- Holds the left side of a forward camera on a robot's deck. A separate part holds the right side.
- Datum: deck surface, midway under the camera; left and right as seen from the front, x to the right, front is −y.
- Two M5 nuts in the deck at x = −15, y = ±8.
- The camera weighs 0.42 kg. Its left pivot face is at x = −33.8, with an M6 thread on a line at y = −8, height 98. The tilt, about 20° down, is set once and clamped there.
- Tilted, the camera's underside comes down to about 70 mm above the deck at its front.
- The right-hand part stays to the right of x = 0.
- Allow a sideways knock of 50 N at the pivot.
- Sun, rain and mud.
- 20 a year.

One folded piece of 2.66 mm stainless 304 gives a foot and an upright, and needs no tooling at this volume.

The foot is 44 mm long and stops 0.5 mm short of the centre, clear of the part beside it. The upright rises outside the pivot face and tapers to a round end, 28 mm wide, with a 6.6 mm hole for the clamping screw.

A knock across the sheet is the hard case. I fold a stiffening flange, 22 mm wide, along the front edge. It starts 7 mm up, clear of the foot's bend, and ends at 62 mm, under the tilted camera. The weakest section is the foot across its two 5.5 mm screw holes: 50 N × 98 mm on 33 × 2.66² / 6 = 39 mm³ gives 126 MPa, below the steel's yield of about 200 MPa.

The part in CadQuery (millimetres):

```python
"""Left camera bracket."""

import cadquery as cq

HEAVY = 2.66
BEND_R = {HEAVY: 3}  # inside radius for each thickness
CLEAR = {5: 5.5, 6: 6.6}  # clearance holes
RELIEF = 1.5
PIVOT_H = 98
BRACKET_W, BRACKET_L, BRACKET_TOP, BRACKET_RIB, BRACKET_RIB_H, BRACKET_SCREWS = 73, 44, 28, 22, 62, (30, 16)


def folded(plane, start, end, t):
    """Section of a folded sheet: along x from start, then up along y to end, with the sheet inside the corner."""
    (x0, y0), (x1, y1) = start, end
    bend = BEND_R[t] + t
    return (
        plane.moveTo(x0, y0)
        .lineTo(x1 - bend, y0)
        .tangentArcPoint((x1, y0 + bend), relative=False)
        .lineTo(x1, y1)
        .lineTo(x1 - t, y1)
        .lineTo(x1 - t, y0 + bend)
        .tangentArcPoint((x1 - bend, y0 + t), relative=False)
        .lineTo(x0, y0 + t)
        .close()
    )


def make_right_camera_bracket():
    """Half of the camera's yoke, whose middle is x = 0: a foot, an upright and a stiffening flange on its front."""
    w, l, bend = BRACKET_W / 2, BRACKET_L / 2, BEND_R[HEAVY] + HEAVY
    top, low = PIVOT_H + BRACKET_TOP / 2, bend + RELIEF
    sheet = folded(cq.Workplane("XZ"), (0.5, 0), (w, top), HEAVY).extrude(l, both=True)  # one yoke in two halves
    outline = (  # the upright tapers to a round end
        cq.Workplane("YZ")
        .moveTo(BRACKET_TOP - l, PIVOT_H)
        .lineTo(l, 2 * low)
        .lineTo(l, -1)
        .lineTo(-l, -1)
        .lineTo(-l, PIVOT_H)
        .threePointArc((BRACKET_TOP / 2 - l, top), (BRACKET_TOP - l, PIVOT_H))
        .close()
        .moveTo(BRACKET_TOP / 2 - l, PIVOT_H)
        .circle(CLEAR[6] / 2)
        .extrude(BRACKET_W, both=True)
    )
    flange = folded(
        cq.Workplane("XY").workplane(offset=low), (w - BRACKET_RIB, -l - low), (w, -l), HEAVY
    ).extrude(BRACKET_RIB_H - low)
    screws = (
        cq.Workplane("XY")
        .rarray(*BRACKET_SCREWS, 2, 2)
        .circle(CLEAR[5] / 2)
        .extrude(bend, both=True)
    )
    return sheet.intersect(outline).union(flange).cut(screws)


result = make_right_camera_bracket().mirror("YZ")
```
